A toy robot of about 400 g drives on two of these, so 200,000 are needed a year. All places are distances from the robot's middle plane. The driving sleeve ends at 36 mm; from 32.2 mm on it is 6.4 mm thick, with two flats 5.6 mm apart. A 3 mm axle runs on through it. A crank's hub, 6.6 mm thick, begins at 37.5 mm and its 11 mm disc at 42.3 mm. The robot's base reaches out to 31.2 mm.

The soft tyre lies from 34 to 38.5 mm and is 30 mm outside. Its bore is 26 mm, with twelve pockets of 2.5 × 2.1 mm, 1 mm deep, around its middle. The torque can reach 0.1 N m, and the tyre must neither slip nor walk off on indoor floors.

Two joints matter here, sleeve to wheel and wheel to tyre. I mould the wheel in acetal, tough enough for a press fit.

The hub's bore is 0.09 mm tighter than the sleeve, over diameter and flats, so it holds by friction while the flats carry the torque. A web of 1.3 mm closes its end at 36 mm and sets the depth of pressing. It passes the axle through a 3.1 mm hole and clears the crank's hub by 0.2 mm.

The rim is 26.6 mm across, so the tyre is stretched by 2%. Twelve cogs, 2.4 × 2 mm and 0.7 mm high, lie in its pockets. At 0.1 N m the rim passes on 100 / 13.3 = 7.5 N, only 0.6 N for each cog.

The rim is 7.5 mm wide and 1.5 mm thick, so it extends past the tyre on both sides. Corners between web, hub and rim are rounded by 0.75 mm.

CAD program (FreeCAD, mm):

```python
"""Wheel."""

from math import radians, tan

import FreeCAD as App
import Part
from FreeCAD import Vector

WALL_CORNER = 0.75  # where a wall meets its floor
LEAD_IN = 0.4  # at the mouths of bores
WHEEL_R = 15
AXLE_BORE = 3.1
PRESS = 0.09
TYRE_X, TYRE_WIDTH, TYRE_THICK, WHEEL_X, WHEEL_WIDTH = 34, 4.5, 1.7, 32.2, 7.5
COGS, COG_WIDTH, COG_LENGTH, COG_HEIGHT = 12, 2.4, 2, 0.7
SLEEVE_END_D = 6.4
SLEEVE_FLATS = 5.6
SLEEVE_END = 36
X, Z = Vector(1, 0, 0), Vector(0, 0, 1)


def hub(span, d, draft=0.0):
    """A round body from the first place along the shaft to the second."""
    start, length = Vector(0, 0, span[0]), span[1] - span[0]
    if not draft:
        return Part.makeCylinder(d / 2, length, start)
    return Part.makeCone(d / 2, d / 2 - length * tan(radians(draft)), length, start)


def flatted(span, d, flats, draft=0.0):
    """A round body with a flat at each of those two y, from the first place along the shaft to the second."""
    low, high = flats
    lean = (span[1] - span[0]) * tan(radians(draft))
    section = Part.makePolygon([
        Vector(-d, low, span[0]),
        Vector(-d, high, span[0]),
        Vector(-d, high - lean, span[1]),
        Vector(-d, low + lean, span[1]),
        Vector(-d, low, span[0]),
    ])
    return hub(span, d, draft).common(Part.Face(section).extrude(X * (2 * d)))


def wheel_seat(grow, draft=0.0, span=(WHEEL_X, SLEEVE_END)):
    """The sleeve's end with its two flats."""
    return flatted(span, SLEEVE_END_D + grow, (-(SLEEVE_FLATS + grow) / 2, (SLEEVE_FLATS + grow) / 2), draft)


def cogs(play):
    """A ring of cogs on the rim. They lie in pockets of the tyre, which can neither slip nor walk off."""
    rim = WHEEL_R - TYRE_THICK
    width, length = COG_WIDTH + play, COG_LENGTH + play
    corner = Vector(rim - COG_HEIGHT, -width / 2, TYRE_X + TYRE_WIDTH / 2 - length / 2)
    cog = Part.makeBox(2 * COG_HEIGHT, width, length, corner)
    return [cog.rotated(Vector(0, 0, 0), Z, i * 360 / COGS) for i in range(COGS)]


rim, middle, end = WHEEL_R - TYRE_THICK, TYRE_X + TYRE_WIDTH / 2, WHEEL_X + WHEEL_WIDTH
points = [
    (AXLE_BORE / 2, WHEEL_X), (4.6, WHEEL_X), (4.7, SLEEVE_END), (rim - 1.5, SLEEVE_END),
    (rim - 1.4, WHEEL_X), (rim - 0.4, WHEEL_X), (rim - 0.03, WHEEL_X + 0.8), (rim + 0.02, middle),
    (rim - 0.03, end - 0.8), (rim - 0.4, end), (rim - 1.4, end), (rim - 1.5, SLEEVE_END + 1.3),
    (AXLE_BORE / 2, SLEEVE_END + 1.3),
]
profile = Part.Face(Part.makePolygon([Vector(x, 0, z) for x, z in points + points[:1]]))
wheel = Part.makeSolid(profile.revolve(Vector(0, 0, 0), Z, 360))
corners = [
    e for e in wheel.Edges
    if isinstance(e.Curve, Part.Circle)
    and AXLE_BORE < e.Curve.Radius < rim - 1
    and abs(e.Curve.Center.z - SLEEVE_END - 0.65) < 1
]
wheel = wheel.makeFillet(WALL_CORNER, corners)
wheel = wheel.multiFuse(cogs(0)).removeSplitter()
wheel = wheel.cut(wheel_seat(-PRESS))
wheel = wheel.cut(wheel_seat(2 * LEAD_IN, 45, (WHEEL_X, WHEEL_X + 2 * LEAD_IN)))

result = wheel.removeSplitter()
Part.show(result)
```
